A small pneumatic cylinder of 16 mm bore needs its rear end closed, against 1 MPa and against a piston bumper that strikes with up to 1.2 kN. Distances run from the shoulder where the bore widens to an 18 mm seat. Outward, a circlip groove begins at 1.3 mm and the body ends at 3.9 mm. Inward, the 14 mm bumper, 8.8 mm inside, must land at 3.8 mm, and a 1.6 mm air feed centred at 5.2 mm must stay open. At the end of the stroke an M4 nut, 8.1 mm over its corners, and the rod's tip pass the landing face; with the bumper squeezed, the tip comes to 1.05 mm from the shoulder. A 13 × 1.5 mm O-ring seals in the bore. Make 3,000 a year.

The nut has to go somewhere at the end of the stroke, so the cap has a pocket 8.7 mm wide and 3.4 mm deep. That leaves 0.3 mm around the nut's corners and 0.65 mm beyond the rod's tip at full squeeze. The pocket is narrower than the bumper's 8.8 mm bore, so the bumper lands on solid metal.

The drill's point would reach almost through the 1.2 mm flange. A 9 mm boss, 2 mm high, puts 2 mm of metal behind it, gives a grip for pulling the cap out, and stays 0.7 mm inside the body's end.

The spigot is 15.95 mm across and ends at the landing face, clear of the air feed. Its 13.7 mm groove squeezes the O-ring by about a fifth. The cap is turned from 6061-T6 bar and anodised.

The model, in build123d:

```python
"""Rear cap. It seats at z = 0, with a pocket for the piston nut and a boss to hold it by."""

import math
from build123d import *

BORE = 16
EDGE_BREAK = 0.3
DRILL_POINT = 140  # degrees
CAP_FLANGE_D = 17.8
CAP_FLANGE = 1.2
CAP_PLAY = 0.05
REAR_SPIGOT_L = 3.8
CAP_GROOVE_D = 13.7
CAP_GROOVE_W = 2
CAP_LAND = 0.8  # from the O-ring's groove to the spigot's end
POCKET_D, POCKET_DEPTH = 8.7, 3.4  # room for the piston nut in the rear cap
BOSS_D, BOSS_H = 9, 2
DOWN = (Align.CENTER, Align.CENTER, Align.MAX)


def point_length(d):
    """Length of a drill's point."""
    return d / 2 / math.tan(math.radians(DRILL_POINT / 2))


def half_section(*corners):
    """Half of a round piece's section, as (diameter, z) corners."""
    with BuildSketch(Plane.XZ) as section:
        Polygon(*[(d / 2, z) for d, z in corners], align=None)
    return section.sketch


def drilled(d, depth):
    """A blind hole that ends in the drill's point, at each current location."""
    Cylinder(d / 2, depth, align=DOWN, mode=Mode.SUBTRACT)
    with Locations((0, 0, -depth)):
        Cone(0, d / 2, point_length(d), align=DOWN, mode=Mode.SUBTRACT)


def cap_rim(spigot):
    """The outside of the cap: the flange, which seats at z = 0, and a spigot of this length with the O-ring's groove."""
    d, near, far = BORE - CAP_PLAY, spigot - CAP_LAND - CAP_GROOVE_W, spigot - CAP_LAND
    return [(CAP_FLANGE_D, -CAP_FLANGE), (CAP_FLANGE_D, 0), (d, 0), (d, near), (CAP_GROOVE_D, near), (CAP_GROOVE_D, far), (d, far),
            (d, spigot - EDGE_BREAK), (d - 2 * EDGE_BREAK, spigot)]


end = -CAP_FLANGE - BOSS_H
with BuildPart() as cap:
    revolve(half_section(
        (0, end), (BOSS_D - 2 * EDGE_BREAK, end), (BOSS_D, end + EDGE_BREAK), (BOSS_D, -CAP_FLANGE),
        *cap_rim(REAR_SPIGOT_L), (0, REAR_SPIGOT_L)), Axis.Z)
    with Locations((0, 0, REAR_SPIGOT_L)):
        drilled(POCKET_D, POCKET_DEPTH)

result = cap.part
```
